- Job: carry the magnetic flux round a small solenoid's coil, hold its pieces together and mount it. Datum: outer rear face and coil axis.
- Coil: from 1.7 to 27 mm, up to 16.6 wide; it reaches 7.5 above the axis and 7.8 below.
- Pole piece: a 5 mm spigot passes through the rear wall on the axis and is riveted outside. It pulls forward with up to 100 N.
- End plate: 1.5 thick, rear face at 27, with a tongue 5.5 wide at each side, 20 over both. It is never removed.
- Leads: a grommet 5.1 x 3.1 leaves rearward in a lower corner, 8.1 from the axis and 47° from straight down, its long side square to that radius.
- Host: M3 threads in the side away from the leads, at 7/+5, 19/-5, 8/-3.5 and 24/+3.5 (from datum/up from middle line, seen with the rear on the left).
- Flux section: at least the plunger's 28 mm².
- Room: 33 x 22 x 18. 100,000 a year.

The flux needs soft steel, and the end plate needs edges that can be staked. DC01 sheet, 1.5 mm thick, does both, and 100,000 a year pays for a progressive die.

The strip is bent to a U, 29.5 long, 20 wide and 15.9 high. That leaves 17 mm between the legs for the 16.6 mm coil. Where two screw holes lie side by side, the legs still have 15 + 24 = 39 mm² together. Each M3 hole gets three threads.

The notches are 5.7 wide, with relieved corners so that the tongues seat on the floor. The prongs stand 1 mm beyond the end plate. A chisel mark on each side of a notch pushes a lip about 0.4 mm over the tongue.

The spigot's hole is 5.1. The window for the leads is cut right through the corner and the bend, so the grommet passes straight in from the front.

The model, in CadQuery:

```python
"""Frame. One strip bent to a U. The prongs are staked over the end plate after the coil is in."""

import cadquery as cq

SHEET = 1.5
FRAME_LENGTH = 29.5
FRAME_WIDTH = 20
FRAME_HEIGHT = 15.9
BEND_RADIUS = 0.8               # the tightest that the sheet bears
DIE_ROLL = 0.3                  # along the cut edges of the frame's outer face
INSIDE_WIDTH = FRAME_WIDTH - 2 * SHEET
PRONG_PROUD = 1                 # prongs beyond the end plate
PLATE_FRONT = FRAME_LENGTH - PRONG_PROUD
PLATE_BACK = PLATE_FRONT - SHEET
CORNER_RADIUS = 0.5
TONGUE_WIDTH = 5.5
NOTCH_WIDTH = TONGUE_WIDTH + 0.2
NOTCH_RELIEF = 0.3
NOTCH_MOUTH = 0.4               # lead-in for the tongue, which the staking closes
LIP_REACH = 0.5                 # staked lip over the tongue
CHISEL_OFFSET = 0.7             # from the side of the notch to the chisel mark
CHISEL_DEPTH = 0.5
WINDOW_X, WINDOW_Y, WINDOW_Z = 3.1, 3.5, -3     # way out for the leads: the far lower corner, cut right through the bend
WINDOW_RADIUS = 0.75
M3 = 3
MOUNT_PATTERNS = [(7, 12, -10), (8, 16, 7)]     # diagonal pairs: first hole from the rear, spacing along, spacing across
MOUNT_HOLES = [(x + k * along, (k - 0.5) * across) for x, along, across in MOUNT_PATTERNS for k in (0, 1)]
SPIGOT_D = 5
SPIGOT_HOLE = SPIGOT_D + 0.1


def notch_side(staked):
    """One side of a leg's notch, from its floor to the tip of the prong."""
    side = NOTCH_WIDTH / 2
    if not staked:
        return [(PLATE_BACK, side), (FRAME_LENGTH - NOTCH_MOUTH, side), (FRAME_LENGTH, side + NOTCH_MOUTH)]
    return [(PLATE_BACK, side), (PLATE_FRONT, side), (PLATE_FRONT, side - LIP_REACH), (PLATE_FRONT + LIP_REACH, side - LIP_REACH),
            (FRAME_LENGTH, side + CHISEL_OFFSET / 4), (FRAME_LENGTH - CHISEL_DEPTH, side + CHISEL_OFFSET), (FRAME_LENGTH, side + CHISEL_OFFSET + CHISEL_DEPTH)]


staked = True

inside = (
    cq.Workplane("XY", origin=(SHEET, 0, 0))
    .box(2 * FRAME_LENGTH, INSIDE_WIDTH, 2 * FRAME_HEIGHT, centered=(False, True, True))
    .edges("|Z and <X").fillet(BEND_RADIUS)
)
frame = (
    cq.Workplane("XY")
    .box(FRAME_LENGTH, FRAME_WIDTH, FRAME_HEIGHT, centered=(False, True, True))
    .edges("|Z and <X").fillet(BEND_RADIUS + SHEET)
    .cut(inside)
    .edges("|Y and >X").fillet(CORNER_RADIUS)
    .faces("<X or <Y or >Y").edges("<Z or >Z").fillet(DIE_ROLL)
)

# notches for the tongues of the end plate, relieved in their corners
side = notch_side(staked)
side.append((FRAME_LENGTH + 1, side[-1][1]))
notch = (
    cq.Workplane("XZ")
    .polyline([(x, -z) for x, z in side] + side[::-1]).close()
    .extrude(FRAME_WIDTH, both=True)
)
relief = (
    cq.Workplane("XZ")
    .pushPoints([(PLATE_BACK, NOTCH_WIDTH / 2), (PLATE_BACK, -NOTCH_WIDTH / 2)])
    .circle(NOTCH_RELIEF)
    .extrude(FRAME_WIDTH, both=True)
)
frame = frame.cut(notch).cut(relief)

# M3 mounting holes in one leg
frame = frame.cut(cq.Workplane("XZ").pushPoints(MOUNT_HOLES).circle(M3 / 2).extrude(FRAME_WIDTH))

# seat of the pole piece
frame = frame.cut(cq.Workplane("YZ").circle(SPIGOT_HOLE / 2).extrude(SHEET))

# window for the leads
window = (
    cq.Workplane("XY", origin=(WINDOW_X - FRAME_HEIGHT, WINDOW_Y, WINDOW_Z - FRAME_HEIGHT))
    .box(FRAME_HEIGHT, FRAME_HEIGHT, FRAME_HEIGHT, centered=False)
    .faces(">Z").edges().fillet(WINDOW_RADIUS)
)
frame = frame.cut(window)

result = frame
```
